When a small quad lands hard, its shock absorber must end its stroke softly. Design the cushion that does this, fixed round the damper rod under the upper spring seat. The seat's flat underside is zero; measure downward.

The rod is 9.94 mm in diameter. A locknut, 16 mm across flats, surrounds it from zero to 5 mm. With the unit extended, the damper body's end washer is at 56.5 mm. It has a 13 mm hole round the rod, and a rim with a 24 mm opening stands 1 mm above it. The body must travel at least 30 mm before contact and come to rest after about 42 mm, taking up to 1,100 N. The surrounding spring has a 37 mm bore. The cushion must stay up by itself, in mud and water. Yearly quantity: 100,000.

Rubber can take the blow and grip the rod as well, so I mould the stop in one piece from natural rubber.

It is 21.5 mm long, which leaves 56.5 − 21.5 = 35 mm of free travel. Squeezed by 7 mm, a third of its length, it ends the stroke at 42 mm. Its force at that squeeze is still to be tested.

The 9.2 mm bore is 0.74 mm smaller than the rod and holds the stop in place. A pocket 19.5 mm across and 5 mm deep clears the nut's corners, so the top bears on the seat itself.

The nose is 23 mm across and enters the washer's 24 mm rim. It widens to 28 mm over 10 mm of length, so the contact starts softly, and 4.5 mm a side is left for it to bulge inside the spring. A mouth 15 mm wide and 4 mm deep starts the contact outside the washer's 13 mm hole.

The part in OpenSCAD (millimetres):

```openscad
// Bump stop. Z points up from the nose at 0; the top, at 21.5, lies against the seat's underside.

$fn = 96;

LEAD_IN = 0.5;
BUMP_D = 28;
BUMP_NOSE_D = 23;
BUMP_L = 21.5;
BUMP_TAPER_L = 10;
BUMP_ROUND = 3;
BUMP_MOUTH_D = 15;
BUMP_MOUTH_L = 4;
BUMP_BORE = 9.2;
BUMP_POCKET_D = 19.5;
JAM_NUT_H = 5;

function unit(v) = v / norm(v);

// Arc of radius r that rounds the outer corner p between a and b, counterclockwise.
function fillet(a, p, b, r) =
    let (
        u = unit(a - p),
        v = unit(b - p),
        half = acos(u * v) / 2,
        centre = p + unit(u + v) * r / sin(half),
        from = p + u * r / tan(half) - centre,
        start = atan2(from[1], from[0]),
        sweep = 180 - 2 * half,
        steps = ceil($fn * sweep / 360)
    )
    [for (i = [0 : steps])
        let (angle = start + sweep * i / steps)
        centre + r * [cos(angle), sin(angle)]];

module bump() {
    mouth = [BUMP_MOUTH_D / 2, 0];
    nose = [BUMP_NOSE_D / 2, 0];
    shoulder = [BUMP_D / 2, BUMP_TAPER_L];
    rim = [BUMP_D / 2, BUMP_L];
    pocket = [BUMP_POCKET_D / 2, BUMP_L];
    pocket_floor = [BUMP_POCKET_D / 2, BUMP_L - JAM_NUT_H];
    mouth_end = [BUMP_MOUTH_D / 2 - LEAD_IN, BUMP_MOUTH_L];

    rotate_extrude()
        polygon(concat(
            fillet(mouth_end, mouth, nose, LEAD_IN),
            fillet(mouth, nose, shoulder, BUMP_ROUND),
            [shoulder],
            fillet(shoulder, rim, pocket, LEAD_IN),
            fillet(rim, pocket, pocket_floor, LEAD_IN),
            [
                pocket_floor,
                [BUMP_BORE / 2, BUMP_L - JAM_NUT_H],
                [BUMP_BORE / 2, BUMP_MOUTH_L],
                mouth_end
            ]
        ));
}

bump();
```
